The stiff middle of a robot vacuum's brush roller. It carries the rubber blades and takes the drive.

- Datum: middle of the roller's length on its axis; z toward the drive.
- Blade sleeve: rubber, z = −80 to 80, with a bore that tapers from 20.6 mm at the idle end to 17.5 mm at the drive end. It must not turn on the core.
- Drive: a hexagon socket with its mouth at z = 83, 7.28 mm across flats there and 7.11 mm at its end, z = 91.7. The boss around the socket also ends at z = 83.
- Idle end: a plug with the bearing journal goes 6 mm deep into the core. It is 17.06 mm across at the core's end face and 16.94 mm at 5.3 mm depth.
- The owner takes the roller out without tools, idle end first, by tipping it.
- 1,200 rpm; 0.06 N m in use, 0.2 N m in a jam.
- 60,000 a year.

This is a light tube that has to run true over 160 mm, so I mould it in ABS with an even 1.8 mm wall. A long core must draw out of it, which needs taper inside. The outside follows the same taper, from 20.6 to 17.5 mm, so the wall stays even and the blade sleeve slides on from the thin end. The sleeve is glued.

The drive end is closed and carries a hexagon. It is about 7.1 mm across flats up to z = 86, which leaves 0.2 mm in the socket. Its last 4 mm taper by 10° a side, so that the roller can tip out when its other end is lowered. A 3.2 mm hole up its middle keeps the hexagon from being a thick lump that sinks. In a jam, 0.2 N m gives only about 3 MPa there.

At the idle end the bore is 17.0 mm at the mouth, so the journal's plug presses in with a few hundredths of a millimetre.

The model, in build123d:

```python
"""Roller core. Along z; the drive end is up."""

import math
from build123d import *

DRAFT = 0.55
LEAN = math.tan(math.radians(DRAFT))
ROLLER_HALF = 80


def polar(radius, angle, centre=(0, 0)):
    return centre[0] + radius * math.cos(math.radians(angle)), centre[1] + radius * math.sin(math.radians(angle))


def outline(*corners):
    """Through corners (x, y) or (x, y, radius)."""
    face = Face(Wire.make_polygon([c[:2] for c in corners]))
    for x, y, *radius in corners:
        if radius and radius[0]:
            face = face.fillet_2d(radius[0], [face.vertices().sort_by_distance((x, y, 0))[0]])
    return face


def disc(d, at=(0, 0)):
    return Pos(*at[:2]) * Face(Wire.make_circle(d / 2))


def hexagon(flats):
    return outline(*(polar(flats / math.sqrt(3), 60 * k) for k in range(6)))


def drafted(face, z0, z1, draft=DRAFT, on=Plane.XY):
    """The outline at z0, narrowing toward z1."""
    way = math.copysign(1, z1 - z0)
    solid = Solid.extrude(Pos(0, 0, z0) * face.face(), (0, 0, z1 - z0))
    if draft:
        sides = [f for f in solid.faces() if abs(f.normal_at().Z) < 0.5]
        solid = solid.draft(sides, Plane((0, 0, z0), z_dir=(0, 0, way)), draft)
    return on.location * solid


def pad(faces, z0, z1, draft=DRAFT, on=Plane.XY, mode=Mode.ADD):
    add([drafted(f, z0, z1, draft, on) for f in (faces if isinstance(faces, list) else [faces])], mode=mode)


def pocket(faces, z0, z1, draft=DRAFT, on=Plane.XY):
    pad(faces, z0, z1, draft, on, Mode.SUBTRACT)


def spun(section, at=(0, 0), on=Plane.XY):
    """A section of corners (r, z) about an upright axis."""
    return on.location * Pos(*at[:2]) * Solid.revolve(Plane.XZ * outline(*section), 360, Axis.Z)


def turned(section, places=((0, 0),), on=Plane.XY, mode=Mode.ADD):
    add([spun(section, at, on) for at in places], mode=mode)


def core_r(z):
    return 10.3 - (z + ROLLER_HALF) * LEAN


h = ROLLER_HALF
with BuildPart() as part:
    turned([(core_r(-h) - 1.8, -h), (core_r(-h), -h), (core_r(h + 1.4), h + 1.4), (0, h + 1.4), (0, h - 0.4), (core_r(h) - 1.8, h - 0.4)])
    pad(hexagon(7.1), h + 1, h + 6)
    pad(hexagon(7), h + 6, h + 10, 10)  # tapered, so that the roller tips out of its socket
    pocket(disc(3.2), h - 1, h + 7.5)

result = part.part
```
